Innermost of three nested shafts in a robot's forearm: it carries the tool axis's drive from a gear at the elbow to the wrist. Positions are in mm back from the wrist centre.
- Front: a splined shaft end, involute 0.7 module, 19 teeth, 25°, from 254 to 270. The wrist is plugged on blind.
- Surrounding tube: 25 bore from 248 to 1,065, turning at another speed.
- Drawn-cup needle bearing for a 20 mm shaft, no inner ring, two lip seals, 1,065.5 to 1,081.5; a thrust bearing of 20 bore follows to 1,086.
- Gear: 18 bore, 1,086 to 1,112, with a 6 × 6 × 14 key centred at 1,098.
- Ball bearing: 17 bore, 1,112 to 1,122.
- 7.8 N m rated, 19.6 peak, at 3,250 rpm.

Make 300 a year.

Torque hardly matters here: 19.6 N m gives 17 MPa in the 18 mm seat, before the key's notch. Speed does. A bar held at the splines and the needle bearing, 0.81 m apart, whirls at about 4,050 rpm if it is 22 mm thick, and at about 3,300 if it is 18. So the long part is 22 mm, which still leaves 1.5 mm to the tube around it.

The needles run straight on the steel, so it is 16MnCr5, turned, case-hardened and ground to 20 h5 there. Steps down to 18 and 17 mm let gear and ball bearing go on from the rear. The shaft itself goes in from the front, so the rear edge of the 20 mm race must pass the needle bearing's seal lips, which a sharp edge could cut. That edge therefore has a polished 0.3 mm chamfer. The gear's bore has a 0.5 mm chamfer of its own, which would leave it only 0.2 mm of the 1 mm shoulder to bear on; so the gear's designer is asked to bring it down to 0.2 mm at that end, which leaves 0.5 mm. To suit, the shaft's corner there has a radius of 0.2 mm at most.

The front end is a blind splined socket. A cone from 17 mm down to the spline's minor diameter leads the wrist's shaft in, since nobody can see it enter. The gaps between the socket's teeth reach 15 mm across, so in a plain blind bore of 12.6 mm a shaping tool or push broach would have no room to run out. A recess 15.5 mm across from 270 to 274 gives a shaping tool 4 mm. That lies past the end of the wrist's splines, and leaves 3.25 mm of wall.

The part in CadQuery (millimetres):

```python
"""J6 shaft."""

import math
import cadquery as cq

LEAD_IN = 0.5
PRESS = 0.03  # on the shaft of a press fit; twice that in a casting
SEAT = 0.01  # on the seat of a ball bearing, k5
RACE = 0.005
SEAL_LEAD = 0.3  # polished, on the edge that passes the needle bearing's seal lips

# A DIN 6885 key on the +x side of the shaft
KEY_WIDTH, KEY_HEIGHT, KEY_LENGTH, KEY_SUNK = 6, 6, 14, 3.5
KEY_SHAFT, KEY_MIDDLE = 18, 1098

# A side-fitting involute spline along z, with a pressure angle of 25 degrees; not a size of ISO 4156.
MODULE, TEETH, ANGLE = 0.7, 19, 25
SOCKET = (250, 272)
MINOR = MODULE * (TEETH - 1)


def polar(radius, angle):
    return radius * math.cos(math.radians(angle)), radius * math.sin(math.radians(angle))


def flank(module, teeth, backlash, angle, rises):
    """Points (radius, half angle) up one involute flank, so many modules above the pitch circle."""
    pitch = module * teeth / 2
    base = pitch * math.cos(math.radians(angle))

    def rolled(r):
        pressure = math.acos(min(base / r, 1))
        return math.tan(pressure) - pressure

    half = (math.pi * module / 2 - backlash) / (2 * pitch) + rolled(pitch)
    return [(r, math.degrees(half - rolled(r))) for r in (pitch + rise * module for rise in rises)]


def spline_socket():
    """The socket's outline, as the shaping tool cuts it."""
    side = flank(MODULE, TEETH, 0, ANGLE, (-0.65, -0.1, 0.5, 1.2))
    return [polar(r, 360 * k / TEETH + s * a) for k in range(TEETH) for s in (-1, 1) for r, a in side[::-s]]


race = (20 - RACE) / 2
press = (18 + PRESS) / 2
seat = (17 + SEAT) / 2
bore = MINOR / 2

# The half section as (r, z)
profile = [
    (11 - LEAD_IN, 250),
    (11, 250 + LEAD_IN),
    (11, 1062),
    (race, 1062),
    (race, 1086 - SEAL_LEAD),
    (race - SEAL_LEAD, 1086),
    (press, 1086),
    (press, 1112),
    (seat, 1112),
    (seat, 1122 - LEAD_IN),
    (seat - LEAD_IN, 1122),
    (0, 1122),
    (0, 274),
    (7.75, 274),  # the shaping tool runs out into the recess
    (7.75, 270),
    (bore + LEAD_IN, 270),
    (bore, 270 - LEAD_IN),
    (bore, 254),
    (8.5, 250),
]

shaft = cq.Workplane("XZ").polyline(profile).close().revolve(360, (0, 0, 0), (0, 1, 0))

keyseat = (
    cq.Workplane("YZ", origin=(KEY_SHAFT / 2 - KEY_SUNK, 0, KEY_MIDDLE))
    .slot2D(KEY_LENGTH, KEY_WIDTH, 90)
    .extrude(KEY_HEIGHT)
)

socket = (
    cq.Workplane("XY", origin=(0, 0, SOCKET[0]))
    .polyline(spline_socket())
    .close()
    .extrude(SOCKET[1] - SOCKET[0])
)

result = shaft.cut(keyseat).cut(socket)
```
